Design the bracket that hangs a small gearmotor under the deck of a teaching robot. One stands flat against each side of the gearbox, so two motors a car and 1,000 cars a year make 4,000. Take the midpoint between the gearbox's two M3 through-bolts as datum: the bolts lie 8.75 mm above and below it, and the deck's faces 11.25 and 13.75 mm above it. The deck is 2.5 mm acrylic and has an opening 11.3 mm long for each bracket: a slot 2.8 mm wide for the inner one, a notch in the deck's edge for the outer. On the side away from the gearbox the slot opens into a window 14 mm long and 7 mm wide, because the upper bolt's nut reaches past the deck's underside and stands in it. The battery holder stands 3 mm above the deck, over the inner bracket. The gearbox's top touches the deck, so the bracket has to stop it dropping and turning. If a pupil holds the wheel, the motor twists its mounting by 0.096 N m in the bracket's plane.

A flat T does the job. It drops through the deck from above, its head rests on the top face, and the two bolts clamp the gearbox. Being flat and 2.5 mm thick, it can be laser-cut from the deck's own offcuts.

The stem is 11 mm wide, 0.3 mm less than the opening. The head is 17 x 3 mm and overlaps the opening by 2.85 mm at each end. Both bolt holes are 3.3 mm, and the stem runs 4.5 mm past the centre of the lower one.

Even if one tab took the whole 96 N mm, the stress in its stem would be 96/(2.5 x 11²/6), about 2 MPa. The head bears more. The deck holds the twist between the gearbox's top and one end of the head; the gearbox reaches past the bolts both ways, so the arm is at least 8.5 mm and the force at most 96/8.5, about 11.3 N. That end stands 3 mm out from the stem, so the stress at its root is at most 11.3 x 3/(2.5 x 3²/6), about 9 MPa. Even three times that, at the sharp inner corner, is well under the 70 MPa or so at which acrylic breaks, so acrylic is strong enough. The outer corners of head and foot are rounded 2 mm.

CAD program (FreeCAD, mm):

```python
"""Motor tab, drawn lying flat: +y is up in the car. Its origin lies between the two holes; the head rests on the deck."""

import FreeCAD as App
import Part
from FreeCAD import Vector

M3_HOLE = 3.3
TYRE_D = 65
AXLE_Z = TYRE_D / 2
BOX_W = 22.5
BOLT_PITCH = 17.5
DECK_T = 2.5
LOWER_Z = AXLE_Z + BOX_W / 2
LOWER_TOP = LOWER_Z + DECK_T
TAB_W = 11
TAB_HEAD_W = 17
TAB_HEAD_H = 3
TAB_FOOT = 4.5

neck, foot = LOWER_TOP - AXLE_Z, -BOLT_PITCH / 2 - TAB_FOOT
top = neck + TAB_HEAD_H
tab = Part.makeBox(TAB_W, neck - foot, DECK_T, Vector(-TAB_W / 2, foot, 0))
head = Part.makeBox(TAB_HEAD_W, TAB_HEAD_H, DECK_T, Vector(-TAB_HEAD_W / 2, neck, 0))
tab = tab.fuse(head).removeSplitter()

corners = [
    e for e in tab.Edges
    if e.BoundBox.ZLength > DECK_T / 2
    and min(abs(e.CenterOfMass.y - foot), abs(e.CenterOfMass.y - top)) < 0.01
]
tab = tab.makeFillet(2, corners)

for y in (-BOLT_PITCH / 2, BOLT_PITCH / 2):
    tab = tab.cut(Part.makeCylinder(M3_HOLE / 2, DECK_T + 2, Vector(0, y, -1)))

result = tab
Part.show(result)
```
